- Plugs the bung of a 5 litre keg, lets gas in and beer out, and must not be blown off.
- Datum: keg axis, z = 0 at the top of the rubber bung seal; beer leaves toward −y.
- Seal: bore 18.2 mm, from z 0 to −12.5.
- Keg seam: 172 mm across, z 0 to 5, standing out 2 mm from the wall; keg top at z −2.5.
- Dip tube: 6 mm outside, 4 mm bore, on the axis, pressed in from below.
- Two bought couplings, G1/8, 5.5 mm of thread, at z 11: beer facing −y, gas facing +y.
- Room: radius 92.5; ceiling at z 17.8, open above, up to z 19, for x ±38, y −48 to 86.
- Load: 54 N upward in use, 110 N when the safety valve blows.
- Fitted and freed by hand, without tools. Cold, wet, touches beer.
- Needed: 30,000 a year.

Acetal suits beer, springs well and takes threads, so plug, ports and hold-down can be one moulding.

A bridge, 16 mm wide, spans the keg and ends in two legs. Their claws reach 1.6 mm under the seam, and a finger under the lip at each foot frees them. The bridge is an I-section 16 mm high with 2.2 mm webs and flanges. At 110 N its middle sees about 10 MPa. The weak place is the flat tongue above each leg, 2.2 mm thick, which must flex for the snap: 55 N at 8 mm gives about 34 MPa, roughly half of what acetal bears.

The plug is 19 mm across and squeezes the seal by 0.8 mm. A slide moulds it without a seam that could leak. It is hollow round the dip tube's socket, which keeps the walls thin and gives the gas its way down.

The tube presses into a 5.92 mm bore against a shoulder. Both port bosses are 14 mm across and rise into the opening above.

The model, in FreeCAD:

```python
"""Spear head. A plug with two ports, under a bridge whose claws snap under the keg's seam."""

import math
import FreeCAD as App
import Part
from FreeCAD import Vector

DRAFT = 1
SINK_Z = 37.5
SINK_H = 25.5
MODULE_Z = SINK_Z + SINK_H
MODULE_T = 4
BLOCK_Z = MODULE_Z + MODULE_T
BLOCK_T = 10
WELL_Z = BLOCK_Z + BLOCK_T
WELL_T = 1.2
WELL_FLOOR = WELL_Z + WELL_T
KEG_R = 86
KEG_H = 280
CHIME = 8
SEAM_H = 5
BUNG_Z = WELL_FLOOR + KEG_H - CHIME + 0.5
HEAD_Z, HEAD_D, HEAD_L, PORT_Z, GAS_PORT_Y = BUNG_Z + 2.5, 19, 16, 11, 6.1
BEER_FACE = -12
GAS_FACE = 15
COUPLING_BOSS = 14
COUPLING_HOLE = (9.73, 7, 8.8, 9)
BRIDGE_W, BRIDGE_H, BRIDGE_T, CLAW = 16, 16, 2.2, 1.6  # the gas lifts the bung with 54 N at 1.1 bar, and 110 N when the safety valve blows
SPEAR_D = 6

ORIGIN, Y, Z = Vector(0, 0, 0), Vector(0, 1, 0), Vector(0, 0, 1)


def inset(points, d):
    """A counterclockwise outline moved inward by d, its corners kept sharp."""
    moved = []
    for a, b, c in zip(points[-1:] + points[:-1], points, points[1:] + points[:1]):
        before, after = math.dist(a, b), math.dist(b, c)
        m = ((a[1] - b[1]) / before, (b[0] - a[0]) / before)
        n = ((b[1] - c[1]) / after, (c[0] - b[0]) / after)
        k = d / (1 + m[0] * n[0] + m[1] * n[1])
        moved.append((b[0] + k * (m[0] + n[0]), b[1] + k * (m[1] + n[1])))
    return moved


def drafted(half, start, h, draft):
    """The right half of an outline in XZ, mirrored to the left and drawn out by h toward -y."""
    outline = half + [(-x, z) for x, z in reversed(half)]
    end = inset(outline, h * math.tan(math.radians(draft)))
    near = Part.makePolygon([Vector(x, -start, z) for x, z in outline], True)
    far = Part.makePolygon([Vector(x, -start - h, z) for x, z in end], True)
    return Part.makeLoft([near, far], True, True)


def tapped(face, d, length, drill, depth):
    """A blind threaded hole from the port's face toward the middle, with the drill's point."""
    points = [(0, 0), (d / 2, 0), (d / 2, length), (drill / 2, length), (drill / 2, depth), (0, depth + 0.3 * drill)]
    inward = -math.copysign(1, face)
    profile = Part.makePolygon([Vector(r, face + inward * y, PORT_Z) for r, y in points], True)
    return Part.Face(profile).revolve(Vector(0, 0, PORT_Z), Y, 360)


def riser_bores():
    """The spear's seat, the beer's way up and the gas's way down."""
    foot = Vector(0, 0, -HEAD_L)
    slope = math.tan(math.radians(0.6))
    beer_h, gas_h = HEAD_L + PORT_Z + 2.2, PORT_Z + 1.2
    seat = Part.makeCylinder((SPEAR_D - 0.08) / 2, HEAD_L - 1, foot)
    beer = Part.makeCone(4.6 / 2, 4.6 / 2 - beer_h * slope, beer_h, foot)
    gas = Part.makeCone(2.4 / 2, 2.4 / 2 - gas_h * slope, gas_h, Vector(0, GAS_PORT_Y, 0))
    return seat.fuse(beer).fuse(gas)


seam = WELL_FLOOR + KEG_H - SEAM_H - HEAD_Z
leg, under = KEG_R + 0.4, BRIDGE_H - BRIDGE_T

bridge = [
    (50, 0.1), (76, 7), (77.5, under), (leg, under), (leg, seam), (KEG_R - CLAW, seam), (KEG_R - CLAW, seam - 1), (leg + 1, seam - 5.5),
    (leg + 4.5, seam - 5.5), (leg + 4.5, seam - 3.7), (leg + BRIDGE_T, seam - 2.5), (leg + BRIDGE_T, BRIDGE_H),
]  # a finger under the lip frees the claw
head = drafted(bridge, 0, BRIDGE_W / 2, 0.6)
head = head.fuse(head.mirror(ORIGIN, Y))

pocket = drafted([(49.7, BRIDGE_T), (74.2, 8.8), (75.2, under)], BRIDGE_T / 2, BRIDGE_W / 2, -0.6)
head = head.cut(pocket).cut(pocket.mirror(ORIGIN, Y))

plug = [
    (0, 2.8), (15, 1.9), (15, 0), (HEAD_D / 2, 0), (HEAD_D / 2 - 0.15, 3 - HEAD_L), (HEAD_D / 2 - 0.7, -HEAD_L),
    (7.8, -HEAD_L), (7.5, 0.4), (4.6, 0.4), (4.3, -HEAD_L), (0, -HEAD_L),
]
profile = Part.makePolygon([Vector(r, 0, z) for r, z in plug], True)
head = head.fuse(Part.Face(profile).revolve(ORIGIN, Z, 360))

for face, stem in ((BEER_FACE, 4.2), (GAS_FACE, 9)):
    outward = Vector(0, math.copysign(1, face), 0)
    half, d = 7.4 / 2, stem * math.tan(math.radians(0.6))
    web = Part.makeWedge(-half, 0, 1, 1 + d, -half + d, half, stem, PORT_Z, PORT_Z - d, half - d)
    if face < 0:
        web = web.mirror(ORIGIN, Y)
    boss = Part.makeCone(
        COUPLING_BOSS / 2, COUPLING_BOSS / 2 - abs(face) * math.tan(math.radians(DRAFT)), abs(face),
        Vector(0, 0, PORT_Z), outward,
    )
    head = head.fuse(web).fuse(boss).cut(tapped(face, *COUPLING_HOLE))

result = head.cut(riser_bores()).removeSplitter()
Part.show(result)
```
